An operator tunes RF equipment with this part, by finger and thumb, while reading a scale just below it.

- It sits on a zinc hub: a flat ring from 22.4 to 25 mm diameter, with a stem in its middle. The stem is 13 mm across at the ring, tapers to 12.7 mm, and is 6.2 mm tall.
- The scale starts at the ring's outer edge and must stay in full view.
- An M3 set screw enters the stem from one side, 2.6 mm above the ring. Its outer end stays 11.2 mm from the axis. A hex key must reach it with this part in place.
- Tuning takes about 0.08 N·m. A user may force it to 0.3 N·m.
- Indoor use, dry hands or gloves.
- 3,000 a year.

The scale limits the diameter to 25 mm at the foot. Even at the narrower top, tuning takes only 80 / 10.9 = 7 N at the fingertips. ABS is tough, moulds with a clean surface and glues well.

The knob narrows to 23.4 mm at 4.7 mm height and 21.8 mm at the top, 11.5 mm up. Above the waist, a hundred fine flutes give gloves a grip. The slope also frees the knob from its mould.

Inside it is hollow, with 1.5 mm walls and roof, so the sides don't sink. A boss forms the socket, 13.2 mm at its mouth, where its wall is 1 mm. That leaves about 0.1 mm of glue round the stem. Even 0.3 N·m puts only about 0.19 MPa on the glue.

As drawn, the boss's wall grows to 1.4 mm at the roof, nearly the roof's own thickness, so a faint ring can sink into the top. Before the mould is cut, the wall must be thinned to 0.5 mm at the mouth; it is then 0.9 mm at the roof, 60% of the roof's thickness.

A 3.4 mm hole through one side lets in the set screw and its key. The screw crosses the boss, so it would still turn the knob if the glue let go.

CAD program (FreeCAD, mm):

```python
"""Knob."""

import FreeCAD as App
import Part
from FreeCAD import Vector
from math import atan2, cos, radians, sin, tan

LOOSE = 0.2
DRAFT, CAST_R = 1.5, 0.4  # cast and moulded pieces
HUB_STEM_D = 13
KNOB_D = 25
KNOB_WAIST_D = 23.4
KNOB_TOP_D = 21.8
KNOB_WAIST = 4.7
KNOB_H = 11.5
KNOB_RIBS, RIB_DEPTH, KNOB_LAND = 100, 0.25, 0.6
KNOB_WALL, KNOB_BOSS_WALL, KNOB_SCREW_Z, KNOB_HOLE = 1.5, 1, 2.6, 3.4
SLOPE = tan(radians(DRAFT))


def revolved(points):
    """A solid of revolution about z from (radius, z) corners; a third number rounds the corner."""
    corners = [Vector(point[0], 0, point[1]) for point in points]
    arcs, ends = [], []
    for i, point in enumerate(points):
        corner = corners[i]
        if len(point) == 2:
            arcs.append(None)
            ends.append((corner, corner))
            continue
        radius = point[2]
        back = (corners[i - 1] - corner).normalize()
        ahead = (corners[(i + 1) % len(corners)] - corner).normalize()
        half = back.getAngle(ahead) / 2
        start = corner + back * (radius / tan(half))
        end = corner + ahead * (radius / tan(half))
        middle = corner + (back + ahead).normalize() * (radius / sin(half) - radius)
        arcs.append(Part.Arc(start, middle, end).toShape())
        ends.append((start, end))
    edges = []
    for i, arc in enumerate(arcs):
        if arc:
            edges.append(arc)
        edges.append(Part.LineSegment(ends[i][1], ends[(i + 1) % len(ends)][0]).toShape())
    section = Part.Face(Part.Wire(edges))
    return section.revolve(Vector(0, 0, 0), Vector(0, 0, 1), 360)


def knob_moulding():
    lean = atan2((KNOB_WAIST_D - KNOB_TOP_D) / 2, KNOB_H - KNOB_WAIST)
    roof, socket = KNOB_H - KNOB_WALL, (HUB_STEM_D + LOOSE) / 2
    knob = revolved([(KNOB_D / 2, 0), (KNOB_D / 2 - KNOB_LAND * SLOPE, KNOB_LAND), (KNOB_WAIST_D / 2, KNOB_WAIST),
                     (KNOB_TOP_D / 2, KNOB_H, CAST_R), (0, KNOB_H), (0, roof), (socket - roof * SLOPE, roof, CAST_R), (socket, 0),
                     (socket + KNOB_BOSS_WALL, 0), (socket + KNOB_BOSS_WALL + roof * SLOPE / 2, roof, CAST_R),
                     (KNOB_TOP_D / 2 - KNOB_WALL, roof, CAST_R), (KNOB_D / 2 - KNOB_WALL, 0)])
    rib = Part.makeCylinder(RIB_DEPTH, KNOB_H, Vector(KNOB_WAIST_D / 2, 0, KNOB_WAIST), Vector(-sin(lean), 0, cos(lean)))
    return knob.cut([rib.rotated(Vector(0, 0, 0), Vector(0, 0, 1), i * 360 / KNOB_RIBS) for i in range(KNOB_RIBS)])


knob = knob_moulding()
# for the set screw and its key
knob = knob.cut(Part.makeCylinder(KNOB_HOLE / 2, KNOB_D, Vector(0, 0, KNOB_SCREW_Z), Vector(-1, 0, 0)))

result = knob
Part.show(result)
```
